- Closes the top opening of a small outdoor rover's front hull and carries its electrical fittings. 20 a year.
- Datum: centre of the opening; x left, y rearward. The opening is 90 x 196 mm. A foam gasket 5 mm wide and 2 thick lies round it in a groove 1.4 deep.
- The flat round it spans x ±66, y -121 to 132.
- M4 threads in the hull: (±36, -111), (±56, 0), (±44, 111), (±12, -111). Posts, 7 mm across flats, stand on the part at the first six and carry a deck.
- Fittings: five sockets with M16 thread, a switch and a fuse holder with M12, and a vent with M12 x 1.5. Nuts are up to 19 across flats, plugs 15 in diameter.
- Two cordsets leave rearward at x = ±15; a camera lead comes down at x = 29.
- Hands reach the fittings, except the vent, only through a hatch over x ±60, y 15 to 101.
- Rain and rinsing.

The lid has to press a gasket evenly and give eight fittings a flat seat, so it is one flat sheet: 2 mm 5052, laser-cut, tumbled and powder coated. Twenty a year pay for no tool, and a laser cuts every hole in the same pass.

The body is 106 x 238 mm, which covers the gasket and the end screws. The middle posts stand at x = ±56, outside that width, so an ear 128 x 20 mm reaches out to them. Screws and posts pass through 4.5 mm holes into the hull, so a lift on the deck pulls on the hull's threads and not on the sheet.

Sockets, switch and fuse all lie between y = 27 and 83, under the hatch. Their centres are at least 28 mm apart, which leaves 13 mm between neighbouring plugs and keeps the nuts below from touching. The two cordset sockets sit furthest back, at x = ±15, and the camera's at x = 29. The vent needs no hand, so it lies near the middle, outside the hatch.

The model, in FreeCAD:

```python
"""Front lid."""

import FreeCAD as App
import Part
from FreeCAD import Vector

SIDES = (1, -1)  # left, right
CLEAR = {3: 3.4, 4: 4.5, 6: 6.4}
GLAND_HOLE = 12.4  # vent M12 x 1.5
LID_W, LID_L, LID_T, LID_EAR = 106, 238, 2, (128, 20)
POSTS = [(s * x, y) for x, y in ((36, -111), (56, 0), (44, 111)) for s in SIDES]
LID_SCREWS = [(s * 12, -111) for s in SIDES]
FRONT_SOCKETS = {"power": (15, 83), "signals": (-15, 83), "meter": (29, 55), "camera": (29, 27), "charger": (-29, 27)}  # M12, IEC 61076-2
SWITCH_AT = (-27, 55)
FUSE_AT = (0, 41)
VENT_AT = (0, -1)
SWITCH_HOLE, PANEL_HOLE = 12.2, 16.2


def sized(points, diameter):
    return [(x, y, diameter) for x, y in points]


def plate(width, length):
    return Part.makeBox(width, length, LID_T, Vector(-width / 2, -length / 2, 0))


sockets = FRONT_SOCKETS
holes = sized([SWITCH_AT, FUSE_AT], SWITCH_HOLE)

cover = plate(LID_W, LID_L)
cover = cover.fuse(plate(*LID_EAR)).removeSplitter()  # for the middle posts
cover = cover.makeFillet(4, [e for e in cover.Edges if e.BoundBox.ZLength > LID_T / 2])
for x, y, diameter in sized(POSTS + LID_SCREWS, CLEAR[4]) + sized([VENT_AT], GLAND_HOLE) + sized(sockets.values(), PANEL_HOLE) + holes:
    cover = cover.cut(Part.makeCylinder(diameter / 2, LID_T, Vector(x, y, 0)))

result = cover
Part.show(result)
```
